- Two of these hold the lengthwise pin on which a vehicle's driven axle rocks by 3° each way; design one.
- Datum: the pin's axis. The pin is 29.85 mm in diameter and doesn't need a tight fit here.
- The hanger is fixed to the flat vertical face of a cross tube. That side is 440 mm long, starts 75 mm above the axis and is 140 mm high; its corners are rounded to 10 mm, so it is flat from 85 to 205 mm above the axis.
- The axle's bush flange, 50 mm across, runs against the opposite face.
- Loads at the pin: 31 kN up or 16 kN down, when weight, bumps and drive torque add up, and 5 kN along the pin.
- Plants pass below, so nothing may hang more than 60 mm under the axis.
- Mud and water; 12 a year.

The load along the pin sets the thickness, because it bends the plate where it leaves the cross tube's flat. That is 5 kN x 85 mm = 425 N m. In 15 mm plate, 291 mm wide at that height, it makes 39 MPa. The pin's 31 kN presses on 30 x 15 mm, or 69 MPa. Both suit S355.

The outline follows the load: 300 mm wide where it laps the tube, tapering to a rounded foot 40 mm below the axis. Nearly 25 mm of steel stays under the hole, so the downward 16 kN shears it at only about 22 MPa. The plate laps the tube by 110 mm and stops 30 mm below its top, which leaves a ledge for the upper weld.

It is laser-cut in one pass, with a 30.5 mm hole that lets the pin enter after welding.

The model, in CadQuery:

```python
"""Pivot hanger."""

import cadquery as cq

BEAM = (60, 140, 5, 10)
FRAME_Z = 925
UNDER_Z = FRAME_Z - BEAM[1]
ROCK_Z = 710
ROCK_PIN = 30
HANGER = 15


def mirrored(half):
    """Corners of an outline that is symmetric about u = 0, from those of its +u half."""
    return [*half, *[(-u, v) for u, v in reversed(half)]]


top = FRAME_Z - 30 - ROCK_Z
corners = mirrored([(38, -40), (150, UNDER_Z - ROCK_Z + 15), (150, top)])
outline = (
    cq.Sketch()
    .polygon([*corners, corners[0]])
    .vertices(">>Y[1]")
    .fillet(20)
    .reset()
    .vertices("<Y")
    .fillet(25)
    .reset()
    .vertices(">Y")
    .fillet(10)
    .reset()
    .circle((ROCK_PIN + 0.5) / 2, mode="s")
)
hanger = cq.Workplane("XZ", origin=(0, HANGER / 2, 0)).placeSketch(outline).extrude(HANGER)

result = hanger
```
